- Closes the gap between a scanner's glass and the deck above it, along the front of the window, against dust.
- Datum: middle of the window's front edge.
- The window is 218 mm wide. The glass reaches 7 mm forward of its edge.
- Deck and glass are parallel, 0.5 mm apart.
- Side seals begin 110 mm to the left and right of the datum.
- Nothing may show in the window.
- The glass rests on other parts; this one carries no weight.
- Indoor use, up to 60 °C in transport. Quantity: 200,000 a year.

The gap is flat and 0.5 mm high, so a strip of 0.5 mm foam fills it; foam gives way where the moulded deck is not quite flat. It is die-cut and stuck to both faces.

The strip is 6 mm wide in a 7 mm space. Set in the middle, it stays 0.5 mm back from the window's edge and from the edge of the glass, which allows for placing by hand. Its length of 218 mm leaves 1 mm to each side seal, so the strips never overlap and lift the deck off the glass. Those two small gaps are not sealed. The corners are rounded to 1 mm so that they don't peel.

The model, in FreeCAD:

```python
"""Front tape. The origin is the middle of its underside, on the glass, 3.5 mm forward of the datum at the window's edge."""

import FreeCAD as App
import Part
from FreeCAD import Vector

WINDOW_W = 218
TAPE_T = 0.5
TAPE_W = 6

width = WINDOW_W
length = TAPE_W
t = TAPE_T
r = 1

tape = Part.makeBox(width, length, t, Vector(-width / 2, -length / 2, 0))
upright = [
    e for e in tape.Edges
    if abs(e.Vertexes[0].Z - e.Vertexes[1].Z) > t / 2
]
result = tape.makeFillet(r, upright)

Part.show(result)
```
